A small robot car needs 80,000 wheel centres a year, to be pushed onto gearmotor shafts by hand and pulled off again. Take the gearbox face as datum. The shaft is 3 mm thick and 10 long; its flat lies 1 mm from the axis and starts 2 mm out. A 4 mm bush stands 1 mm proud, and the gearbox is 12 x 10.

The rubber tyre has its middle 4.75 mm out. Its two beads, 26 mm in free bore, sit between 3.5 and 5.25 mm either side of that middle and need something to keep them apart and in place. The motor gives up to 0.033 N m, a hand on the car's roof puts 20 N on one wheel, and the gearbox stands no more than 50 N along its shaft.

PA6 is tough enough to be pressed on and off, and injection moulding suits the number. The hub is 27 mm across, which stretches the beads by 1 mm, and 10.5 mm wide. A ridge of 29.6 x 7 mm between the beads keeps the tyre on; the mould parts on its crest, where the tyre hides the line.

The bore's flat carries the torque. At 0.033 N m the pressure at its edge is 3 × 33 / (7.5 × 1.12²), about 11 MPa, which PA6 bears. Two ribs push the shaft onto the flat. They are 0.1 mm tight over the first 2.25 mm only and just guide beyond, to keep the pressing force under the gearbox's 50 N; I expect about 30 N, to be tested.

The boss ends where the shaft's flat begins, 1 mm clear of the bush. Pushed hard home, its lead-in lets it go 0.17 mm further before it meets the shaft's full round, which leaves 0.83 mm. The front wall and six 1 mm ribs carry the rim from the boss, and the back is hollow to clear the gearbox. A groove in the face points to the flat, so the builder can line it up.

CAD program (CadQuery, mm):

```python
"""Hub, about z, which points outward. z = 0 is the wheel's middle, 4.75 mm out from the gearbox's face; MOTOR_FACE_Y and TRACK / 2 count from the car's middle."""

from math import radians, tan
import cadquery as cq

RIB_DRAFT = 0.5
ROOT_R = 0.5
CRUSH, CRUSH_R, BORE_PLAY = 0.1, 0.3, 0.05  # the ribs of a press fit stand so far into what they grip, in a bore with play
TRACK = 93.5
SHAFT_D = 3
SHAFT_FLAT = 1
MOTOR_FACE_Y, FLAT_START = 42, 2
HUB_D, HUB_W, HUB_WALL, HUB_BOSS_D, HUB_GRIP_SPREAD = 27, 10.5, 1.5, 7, 150
RIDGE_D, RIDGE_W = 29.6, 7
RIB = 1


def slope(degrees):
    return tan(radians(degrees))


def block(x0, x1, y0, y1, z0, z1, draft=0.0):
    """A block with these sides at z0, which leans in by the draft toward z1."""
    lean = 2 * abs(z1 - z0) * slope(draft)
    return (
        cq.Workplane("XY", origin=((x0 + x1) / 2, (y0 + y1) / 2, z0))
        .rect(abs(x1 - x0), abs(y1 - y0))
        .workplane(offset=z1 - z0)
        .rect(abs(x1 - x0) - lean, abs(y1 - y0) - lean)
        .loft(ruled=True)
    )


def crush_rib(length, grip=None, play=0):
    """A thin round rib along z, with its lead-in at z = 0; it flattens when the fit is pressed. Past a shorter grip it only guides, with so much play."""
    guide = CRUSH_R - CRUSH - play
    crest = [(CRUSH_R, grip), (guide, grip + 1), (guide, length)] if grip else [(CRUSH_R, length)]
    return (
        cq.Workplane("XZ")
        .polyline([(0, 0), (0.1, 0), (CRUSH_R, 0.6), *crest, (0, length)])
        .close()
        .revolve(360, (0, 0, 0), (0, 1, 0))
    )


HUB_SEAT = MOTOR_FACE_Y + FLAT_START - TRACK / 2  # the boss ends level with the start of the shaft's flat
HUB_GRIP_Z = HUB_SEAT + 0.5  # the ribs begin behind the bore's lead-in

r, h, boss = HUB_D / 2, HUB_W / 2, HUB_BOSS_D / 2
root_z = h - HUB_WALL - 0.2
rim = [(r, h), (r + 0.05, RIDGE_W / 2), (RIDGE_D / 2 - 0.4, RIDGE_W / 2 - 0.2), (RIDGE_D / 2 - 0.05, RIDGE_W / 2 - 0.8)]
profile = [
    (0, h), (boss, h), (boss + 0.2, h - 0.2), (10, h - 0.2), (10.2, h),
    *rim, (RIDGE_D / 2, 0), *[(u, -z) for u, z in reversed(rim)],
    (r - HUB_WALL + 0.3, -h), (r - HUB_WALL + 0.15, root_z), (boss - 0.3, root_z), (boss - 0.45, HUB_SEAT), (0, HUB_SEAT),
]
hub = (
    cq.Workplane("XZ")
    .polyline(profile)
    .close()
    .revolve(360, (0, 0, 0), (0, 1, 0))
    .edges(cq.selectors.BoxSelector((-r, -r, root_z - 0.02), (r, r, root_z + 0.02), boundingbox=True))
    .fillet(ROOT_R)
)

# ribs
rib = block(boss - 1, r - 1, -RIB / 2, RIB / 2, -1, h - 1, -RIB_DRAFT)
for k in range(6):
    hub = hub.union(rib.rotate((0, 0, 0), (0, 0, 1), 30 + 60 * k))

# Bore for the N20's 3 mm shaft: its flat carries the torque; two ribs grip the shaft as far as the wheel's middle, and guide it from there on
flat = cq.Workplane("XY", origin=(SHAFT_FLAT, 0, HUB_SEAT)).box(SHAFT_D, SHAFT_D, HUB_W, centered=(False, True, False))
bore = cq.Workplane("XY", origin=(0, 0, HUB_SEAT)).circle(SHAFT_D / 2 + BORE_PLAY).extrude(HUB_W).cut(flat)
hub = hub.cut(bore)

grip_rib = crush_rib(h - HUB_GRIP_Z, grip=-HUB_GRIP_Z).val()
grip_ribs = (
    cq.Workplane("XY", origin=(0, 0, HUB_GRIP_Z))
    .polarArray(SHAFT_D / 2 - CRUSH + CRUSH_R, 180 - HUB_GRIP_SPREAD / 2, HUB_GRIP_SPREAD, 2)
    .eachpoint(lambda loc: grip_rib.moved(loc))
)
hub = hub.union(grip_ribs)

lead_in = cq.Solid.makeCone(SHAFT_D / 2 + 0.3, SHAFT_FLAT - 0.1, HUB_GRIP_Z - HUB_SEAT, pnt=cq.Vector(0, 0, HUB_SEAT))
hub = hub.cut(cq.Workplane(obj=lead_in))

hub = hub.cut(block(0.5, 6.2, -0.45, 0.45, h - 0.6, h + 0.1, -5))  # the mark that points to the flat

result = hub
```
